- Carries the rubber blades and bristles of a floor robot's cleaning roller.
- Datum: its axis at mid-length. The floor is 19 mm from the axis.
- Six blades, three on each half, form three V rows that twist by 62 degrees over each half. Their bases are curved to a radius of 8.5. Barbed 2.6 mm studs stand 6.25 mm from the middle and every 12.5 mm from there, six to a blade.
- Bristle tufts, driven in round wire staples into 2 mm holes, form V rows midway between the blades.
- Guard bars cross at 37.5 mm either side of the middle. No tuft may stand within 3.2 mm of them.
- End caps, glued: faces 76 mm from the middle, plugs 11.3 across and 4.8 deep. The driven one has a key 1.7 wide that reaches 6.55 mm from the axis.
- 1,100 rpm; 0.05 N m, peak 0.15.
- Wet dirt and hair; 100,000 a year.

Blades and caps fix a tube 17 mm across and 152 long. Strength hardly matters: 0.15 N m at the blade tips is 8 N, which bends the tube with about 1 MPa. The wall has to grip staples and studs instead, so it is 3.5 mm at the middle and 2.8 near the ends.

That taper comes from the mould. Two long core pins meet at the middle, where the bore is 10 mm, and draw out through 11.4 mm ends. PC-ABS holds staples without splitting easily.

The tube needs 162 radial holes: 36 for studs and 126 for tufts. They point all round, so moulding them would take slides in many directions. I mould the tube plain and let the tufting machine drill it. Tufts stand 3.3 mm apart, 21 to each half row, with a gap at each guard bar. One keyway, 1.9 wide, turns the core with its drive cap.

CAD program (FreeCAD, mm):

```python
"""Roller core."""

import math
import FreeCAD as App
import Part
from FreeCAD import Vector

SIDES = (1, -1)  # left, right


def toward(centre, distance, angle):
    """The point that lies a distance from centre, at an angle in degrees."""
    return centre[0] + distance * math.cos(math.radians(angle)), centre[1] + distance * math.sin(math.radians(angle))


DEEP_DRAFT = 0.6
ROLLER_CORE = 17
ROLLER_HALF = 76
ROLLER_ROWS = 3
ROLLER_TWIST = 62
TUFT_PITCH = 3.3
ROLLER_BORE, CAP_DEPTH, TUFT_HOLE, STUD_HOLE, STUD_PITCH = (5, 5.7), 5, 2, 2.6, 12.5  # the bore's radius at the middle and at the ends
BAR_OFFSET = 37.5


def rect(u0, u1, v0, v1, z, grow=0.0):
    """A rectangular wire at height z, grown all round."""
    u0, u1, v0, v1 = u0 - grow, u1 + grow, v0 - grow, v1 + grow
    return Part.makePolygon([Vector(u0, v0, z), Vector(u1, v0, z), Vector(u1, v1, z), Vector(u0, v1, z), Vector(u0, v0, z)])


ROWS = [360 * k / ROLLER_ROWS + ROLLER_TWIST / 2 for k in range(ROLLER_ROWS)]  # the angle at which each row of blades stands halfway along either half of the roller
STUDS = [STUD_PITCH * (k + 0.5) for k in range(int(ROLLER_HALF / STUD_PITCH))]


def on_helix(z, row=0.0):
    """The angle of a V-shaped row at a place along the roller."""
    return row + ROLLER_TWIST * (abs(z) / ROLLER_HALF - 0.5)


def spoke(diameter, z, angle, start, end):
    """A cylinder that points outward from the roller's axis, between two distances from it."""
    base = Vector(*toward((0, 0), start, angle), z)
    return Part.makeCylinder(diameter / 2, end - start, base, Vector(*toward((0, 0), 1, angle), 0))


def tuft_places():
    """The z and the angle of each tuft; none stands where a bar of the guard crosses."""
    places = [TUFT_PITCH * (k + 0.5) for k in range(int(ROLLER_HALF / TUFT_PITCH))]
    return [(way * z, on_helix(z, row + 180 / ROLLER_ROWS)) for row in ROWS for z in places if abs(z - BAR_OFFSET) > 3.2 for way in SIDES]


def roller_holes():
    """The diameter, z and angle of each hole that is drilled into the core."""
    return [*[(TUFT_HOLE, *place) for place in tuft_places()], *[(STUD_HOLE, way * z, on_helix(z, row)) for row in ROWS for z in STUDS for way in SIDES]]


drilled = True

radius, (waist, bore) = ROLLER_CORE / 2, ROLLER_BORE
cap_floor = ROLLER_HALF - CAP_DEPTH
core = Part.makeCylinder(radius, 2 * ROLLER_HALF, Vector(0, 0, -ROLLER_HALF))
for way in SIDES:  # cored from both ends
    axis = Vector(0, 0, way)
    core = core.cut([
        Part.makeCone(waist, bore, cap_floor, Vector(0, 0, 0), axis),
        Part.makeCylinder(bore, CAP_DEPTH, axis * cap_floor, axis),
    ])

# keyway for the drive cap
keyway = Part.makeLoft([
    rect(-0.95, 0.95, bore - 1, bore + 1, ROLLER_HALF - CAP_DEPTH, -CAP_DEPTH * math.tan(math.radians(DEEP_DRAFT))),
    rect(-0.95, 0.95, bore - 1, bore + 1, ROLLER_HALF),
], True, True)
core = core.cut(keyway)

if drilled:
    core = core.cut([spoke(d, z, angle, waist - 1, radius + 1) for d, z, angle in roller_holes()])

result = core
Part.show(result)
```
